An electret microphone, 6 mm across and 2.7 mm long, listens through a 1.8 mm pinhole in the chest of a motor-driven toy, and this part holds it there while keeping the shell's rattle out. The round seat behind the pinhole is 7.8 mm across at its floor, opens to 7.9 mm and is 4.2 mm deep; a circuit board stands 6.9 mm behind the floor, and the microphone's leads leave backward. It is used indoors, is pushed in by hand, and must stay put when the toy is dropped; we need 100,000 a year.

Hard contact would carry gear noise straight into the microphone, so the boot is soft silicone, pressed in a mould as a simple cup.

Its grip comes from its sizes alone. The outside is 8 mm in a 7.8 mm seat. The bore is 5.67 mm, which the 6 mm microphone stretches by about 6%. The free wall of 1.17 mm has only 0.9 mm of room, so it is squeezed by nearly a quarter and seals all round. The open end lets the displaced rubber swell backward.

A floor 1 mm thick keeps the microphone off the chest wall. Its 2.4 mm hole is wider than the pinhole, so a small error in place doesn't cover it. At 4 mm high, the cup ends 0.3 mm behind the microphone and leaves 2.9 mm for the leads in front of the board. A 0.3 mm chamfer leads it into the seat.

The model, in FreeCAD:

```python
"""Microphone boot."""

import FreeCAD as App
import Part
from FreeCAD import Vector

MIC_D = 6
BOOT_D = 8
BOOT_HEIGHT = 4


def turned(outline):
    """An outline (radius, height) revolved about z."""
    points = [Vector(radius, 0, height) for radius, height in outline]
    face = Part.Face(Part.makePolygon(points + points[:1]))
    return face.revolve(Vector(0, 0, 0), Vector(0, 0, 1), 360)


r, grip = BOOT_D / 2, 0.945 * MIC_D / 2
result = turned([(1.2, 0), (r - 0.3, 0), (r, 0.3), (r, BOOT_HEIGHT), (grip, BOOT_HEIGHT), (grip, 1), (1.2, 1)])
Part.show(result)
```
